- What it does: closes the rear of a robot's connector box and carries every plug from the cabinet.
- Datum: centre of the box's opening, 164 wide × 82 high.
- Box: M4 threads at (±89, ±48), (0, ±48) and (±89, 0), with a squeezed gasket of 0.8 mm. Clear room about 195 × 113. The box is earthed.
- Motor socket, 200 V: flange 113 × 43 and 5 thick, four M4 screws on 103 × 32, body 79 × 34 behind.
- Signal socket: flange 93 × 43 and 5 thick, screws on 83 × 32, body 59 × 34.
- Welding socket: 28 mm barrel with a flat 13 from its centre, collar 34, lock nut 34 across flats behind the plate.
- Gas union: 12 mm thread.
- Plugged and unplugged by hand; IP54; 300 a year.

Four fittings have to share one small opening, so the arrangement comes first. The motor socket lies flat in the upper part, the signal socket stands upright beside it, and the welding socket and gas union go underneath. The closest pair, motor flange and welding collar, are 2.5 mm apart. Behind the plate, the welding socket's nut is 39.3 mm over its corners, and its centre lies 19 mm above the opening's lower edge, so a corner that points down catches the box by 0.6 mm. So the nut is tightened until a flat lies along that edge, which clears it by 2 mm.

The plate is 190 × 108 mm, laser-cut from 3.04 mm DC01. That thickness gives the sockets' M4 screws 4.3 turns of thread (3.04/0.7), so they need no loose nuts behind. The signal socket's screws stand over the box's rim, 0.5 mm outside the opening, and must not come through the plate: M4 × 8 reaches 3 mm past the 5 mm flange and stays inside. The socket windows are 80 × 35 and 60 × 35, half a millimetre clear of the bodies all round.

The welding socket's hole has a flat, which keeps the barrel from turning when its plug is twisted home. Eight clearance holes match the box and press the gasket at intervals of 89 mm at most. Powder coating protects the steel, but with the rubber gasket it leaves the plate no sure path to earth, and the plate carries a 200 V socket. So the middle screw of the lower edge has an M4 serrated washer under its head, which bites through the coating and joins the plate, through the screw, to the earthed box. The box's designer is asked to keep that screw's thread, at (0, -48), free of paint. Check the continuity from plate to earth before the power goes on.

The model, in build123d:

```python
"""Connector plate. The origin is the centre of its outer face; y points up and z into the box, so from outside x runs to the left."""

import math
from collections import namedtuple
from build123d import *

WAYS = {"+X": (1, 0, 0), "-X": (-1, 0, 0), "+Y": (0, 1, 0), "-Y": (0, -1, 0), "+Z": (0, 0, 1), "-Z": (0, 0, -1)}
PITCH = {3: 0.5, 4: 0.7, 5: 0.8, 6: 1, 8: 1.25, 10: 1.5, 12: 1.75}
CLEAR = {3: 3.4, 4: 4.5, 5: 5.5, 6: 6.6, 8: 9, 10: 11, 12: 13.5}
CUT = Mode.SUBTRACT
Holes = namedtuple("Holes", "places d depth kind pitch", defaults=("drill", None))


def face(way, at=(0, 0, 0)):
    """The place at a point whose z points that way."""
    return Plane(at, x_dir=(0, 1, 0) if "X" in way else (1, 0, 0), z_dir=WAYS[way]).location


def spots(way, level, points):
    """Places on a face square to an axis; the points give the two other coordinates, in the order x, y, z."""
    k = "XYZ".index(way[1])
    return [face(way, (*p[:k], level, *p[k:])) for p in points]


def spots_on(place, points):
    return [place * Pos(*p) for p in points]


def grid(w, h, centre=(0, 0)):
    return [(centre[0] + i * w / 2, centre[1] + j * h / 2) for i, j in ((-1, -1), (1, -1), (1, 1), (-1, 1))]


def rect(x0, x1, y0, y1, r=0):
    return [(x0, y0, r), (x1, y0, r), (x1, y1, r), (x0, y1, r)]


def tapped(places, size, depth, through=False, pitch=None):
    return Holes(places, size, depth, "tap through" if through else "tap", pitch or PITCH[size])


def passing(threads, grip, piece=Pos()):
    """Clearance holes for these threads, in the piece at that place which the screws clamp."""
    return Holes([piece.inverse() * p * Pos(0, 0, grip) for p in threads.places], CLEAR[threads.d], grip)


def moved(place, holes):
    return holes._replace(places=[place * p for p in holes.places])


SHEET = 2.28
THICK_SHEET = 3.04
GASKET = 0.8
BASE_PAD_X = -184
BOX_LENGTH = 143
BOX_RECESS = 28
PANEL = face("+X", (BASE_PAD_X - BOX_LENGTH + BOX_RECESS, 0, 68))
PANEL_EDGE = rect(-95, 95, -54, 54, 5)
PANEL_SCREWS = [*grid(178, 96), (0, -48), (89, 0), (0, 48), (-89, 0)]  # the one at (0, -48) earths the plate, through a serrated washer
PANEL_THREADS = moved(PANEL, tapped(spots("-Z", THICK_SHEET + GASKET, PANEL_SCREWS), 4, SHEET, True))
SOCKETS = [(face("-Z", (-25, 19, 0)) * Rot(0, 0, 90), 103), (face("-Z", (59, 0, 0)), 83)]
SOCKET_W = 35
SOCKET_THREADS = tapped([p for place, pitch in SOCKETS for p in spots_on(place, grid(32, pitch))], 4, THICK_SHEET, True)
WELD_SOCKET_AT, GAS_INLET_AT = (-56, -22), (-6, -22)  # the welding socket's lock nut has a flat along the opening's lower edge
FEED_THROUGH_D, FEED_THROUGH_FLAT = 28, 13  # the flat keeps it from turning in its sheet


def outline(corners, inset=0):
    """A face through corners (x, y, radius), with its edge moved in by inset."""
    points = [Vector(c[0], c[1]) for c in corners]
    hand = math.copysign(1, sum(a.cross(b).Z for a, b in zip(points, points[1:] + points[:1])))
    bends = []
    for k, corner in enumerate(corners):
        come, go = (points[k] - points[k - 1]).normalized(), (points[(k + 1) % len(points)] - points[k]).normalized()
        turn = math.atan2(come.cross(go).Z, come.dot(go))
        inward = Vector(-(come + go).Y, (come + go).X).normalized() * hand
        convex = math.copysign(1, turn * hand)
        tip = points[k] + inward * (inset / math.cos(turn / 2))
        r = max(corner[2] - inset * convex, 1) if len(corner) > 2 and corner[2] else 0
        run = r * abs(math.tan(turn / 2))
        bends.append((tip - come * run, tip + inward * (convex * r * (1 / math.cos(turn / 2) - 1)), tip + go * run))
    edges = []
    for bend, following in zip(bends, bends[1:] + bends[:1]):
        if (bend[2] - bend[0]).length > 1e-4:
            edges.append(Edge.make_three_point_arc(*bend))
        if (following[0] - bend[2]).length > 1e-4:
            edges.append(Edge.make_line(bend[2], following[0]))
    shape = Face(Wire(edges))
    return shape if shape.normal_at().Z > 0 else -shape


def laid(shape, axis, level):
    """Corners or a face laid square to an axis; they give the two other coordinates, in the order x, y, z."""
    plane = {"X": Plane.YZ.offset(level), "Y": Plane.XZ.offset(-level), "Z": Plane.XY.offset(level)}[axis]
    return plane.location * (outline(shape) if isinstance(shape, list) else shape)


def disc(d, centre=(0, 0)):
    return Pos(*centre) * Face(Wire.make_circle(d / 2))


def prism(shape, axis, start, end, mode=Mode.ADD, place=Pos()):
    return extrude(place * laid(shape, axis, start), end - start, dir=heading(place, WAYS["+" + axis]), mode=mode)


def cut_holes(*patterns):
    tools = []
    for holes in patterns:
        profile = [(0, 0), (holes.d, 0), (holes.d, -holes.depth), (0, -holes.depth)]
        if holes.kind == "tap":  # the tap drill goes two pitches further, and leaves its point
            core, end = holes.d - holes.pitch, holes.depth + 2 * holes.pitch
        elif holes.kind == "ream blind":
            core, end = holes.d - 0.2, holes.depth + 2.5
        if holes.kind in ("tap", "ream blind"):
            profile[3:] = [(core, -holes.depth), (core, -end), (0, -end - 0.18 * core)]
        tool = Solid.revolve(Plane.XZ.location * outline([(d / 2, z) for d, z in profile]), 360, Axis.Z)
        tools += [place * tool for place in holes.places]
    add(tools, mode=CUT)


def point(place, *offset):
    return (place * Pos(*offset)).position


def heading(place, way=(0, 0, 1)):
    return point(place, *way) - place.position


def feed_through_section(play=0):
    return (disc(FEED_THROUGH_D + 2 * play) & outline(rect(-20, 20, -20, FEED_THROUGH_FLAT + play))).face()


PANEL_HOLES = [passing(PANEL_THREADS, THICK_SHEET + GASKET, PANEL), SOCKET_THREADS, Holes(spots("-Z", 0, [GAS_INLET_AT]), 12.3, THICK_SHEET)]


def insert_outline(pitch, play=0):
    """The panel cut-out of the bulkhead housing whose screws have this pitch."""
    return [(*p, 2) for p in grid(SOCKET_W - play, pitch - 23 - play)]


with BuildPart() as plate:
    prism(PANEL_EDGE, "Z", 0, THICK_SHEET)
    for place, pitch in SOCKETS:
        prism(insert_outline(pitch), "Z", -THICK_SHEET, 0, CUT, place)
    prism(feed_through_section(0.25), "Z", -THICK_SHEET, 0, CUT, face("-Z", (*WELD_SOCKET_AT, 0)))
    cut_holes(*PANEL_HOLES)

result = plate.part
```
